- Connects the rod of an electric cylinder to the swivel joint under a moving deck.
- Datum: top end of the rod, z upward.
- Rod: 49.9 mm outside, with an M39 × 1.5 internal thread 45 mm deep.
- Swivel plate: 95 mm round, underside at z = 31, with a pilot 41.95 × 7 mm. It has six M8 threads on an 80 mm circle; the screws come from below.
- A retaining washer, 36 mm across, hangs below that plate down to z = 15.2 and turns with the joint.
- When the cylinder runs into its lower buffer, the first millimetres above the rod can enter the rod's wiper.
- Loads: 7.6 kN along the rod either way, and 1.47 kN sideways at z = 96.
- Technicians must be able to unscrew it with a spanner.
- 150 a year.

Push, pull and a modest bending moment all pass through one thread here. I turn the piece from C45 and nickel-plate it.

A 40 mm stud screws into the rod. At the thread's relief, 36.7 mm across, the side force gives 1.47 kN × 96 mm = 141 N m, or 29 MPa. The 7.6 kN along the rod adds 7 MPa, which makes 36 MPa, so the thread has ample strength.

The 15 mm hub above it has the rod's own diameter, 49.9 mm, so it can follow the rod into the wiper without forcing the lip. Two flats, 46 mm apart and 12 mm high, are for the spanner, but an ordinary one is about 15 mm thick and doesn't go on. With the swivel plate bolted on, the screw heads hang down to z = 7 and leave only 7 mm. So the technician props the deck, takes out the six screws, parts the plate from the flange and uses a flat 46 mm spanner, 10 mm thick, which must be supplied with the machine.

The 95 mm flange is 16 mm thick with six 9 mm holes. Their circle leaves room for screw heads beside the hub. A 42 mm bore in the top centres the swivel plate, and a 38 mm cavity below it gives the turning washer 1.2 mm of clearance underneath.

CAD program (build123d, mm):

```python
"""Rod flange."""

from math import cos, radians, sin
from build123d import *

LEAD_IN = 0.5
CLEAR = {3: 3.4, 4: 4.5, 5: 5.5, 6: 6.6, 8: 9, 10: 11}
ROD_D, ROD_TOP = 50, 826
ROD_HEAD_M = 39
STUD_L = 40
RELIEF_W = 3.15
CHROME_ROOM = 0.1
FLANGE_RELIEF_D = ROD_HEAD_M - 2.3
HUB_D, HUB_AF, HUB_FLAT_L = ROD_D - CHROME_ROOM, 46, 12  # as thick as the rod, so that it follows it through the wiper while the buffer gives
FLANGE_D = 95
FLANGE_Z = 841
FLANGE_T = 16
FLANGE_PCD = 80
SWIVEL_Z = FLANGE_Z + FLANGE_T
SWIVEL_PILOT_D = 42
SWIVEL_PILOT_L = 7
SWIVEL_ROOM = 38
UP = (Align.CENTER, Align.CENTER, Align.MIN)
DOWN = (Align.CENTER, Align.CENTER, Align.MAX)


def circle_points(pcd, count, start=0):
    return [polar(pcd / 2, start + k * 360 / count) for k in range(count)]


def polar(r, angle):
    return r * cos(radians(angle)), r * sin(radians(angle))


def sink(d, depth):
    """A hole down from each of the current locations."""
    Cylinder(d / 2, depth, align=DOWN, mode=Mode.SUBTRACT)


def stepped(start, *steps, bore=False):
    """Points (r, z) of a shaft or bore from its steps (diameter, up to z[, chamfer]), with each projecting corner chamfered."""
    way, points = -1 if bore else 1, []
    for k, (d, end, *size) in enumerate(steps):
        r, c = d / 2, size[0] if size else LEAD_IN
        low = c and (k == 0 or way * (r - steps[k - 1][0] / 2) > c)
        high = c and (k == len(steps) - 1 or way * (r - steps[k + 1][0] / 2) > c)
        points += [(r - way * c, start), (r, start + c)] if low else [(r, start)]
        points += [(r, end - c), (r - way * c, end)] if high else [(r, end)]
        start = end
    return points


def half_section(outside, inside=None):
    with BuildSketch(Plane.XZ) as section:
        Polygon(*outside, *(inside[::-1] if inside else [(0, outside[-1][1]), (0, outside[0][1])]), align=None)
    return section.sketch


def groove(d, over, z, width):
    """Takes away the ring between two diameters, from z upward."""
    add(Pos(0, 0, z) * turned(*ring(over, d, width, 0)), mode=Mode.SUBTRACT)


def turned(outside, inside=None):
    with BuildPart() as piece:
        revolve(half_section(outside, inside), Axis.Z)
    return piece.part


def ring(d, bore, length, chamfer_size=LEAD_IN):
    return stepped(0, (d, length, chamfer_size)), stepped(0, (bore, length, chamfer_size), bore=True)


HUB_L, FLANGE_TOP = FLANGE_Z - ROD_TOP, SWIVEL_Z - ROD_TOP
ROD_FLANGE = (stepped(-STUD_L, (ROD_HEAD_M, 0, 1), (HUB_D, HUB_L), (FLANGE_D, FLANGE_TOP)),
              stepped(HUB_L - 1, (SWIVEL_ROOM, FLANGE_TOP - SWIVEL_PILOT_L - 1, 0), (SWIVEL_PILOT_D, FLANGE_TOP), bore=True))
FLANGE_SCREWS = circle_points(FLANGE_PCD, 6, 30)

with BuildPart() as flange:
    revolve(half_section(ROD_FLANGE[0]), Axis.Z)
    revolve(half_section(ROD_FLANGE[1]), Axis.Z, mode=Mode.SUBTRACT)
    groove(FLANGE_RELIEF_D, HUB_D, -RELIEF_W, RELIEF_W)
    with Locations((HUB_AF / 2 + HUB_D / 2, 0), (-HUB_AF / 2 - HUB_D / 2, 0)):  # spanner flats
        Box(HUB_D, HUB_D, HUB_FLAT_L, align=UP, mode=Mode.SUBTRACT)
    with Locations(*[(x, y, FLANGE_TOP) for x, y in FLANGE_SCREWS]):
        sink(CLEAR[8], FLANGE_T)

result = flange.part
```
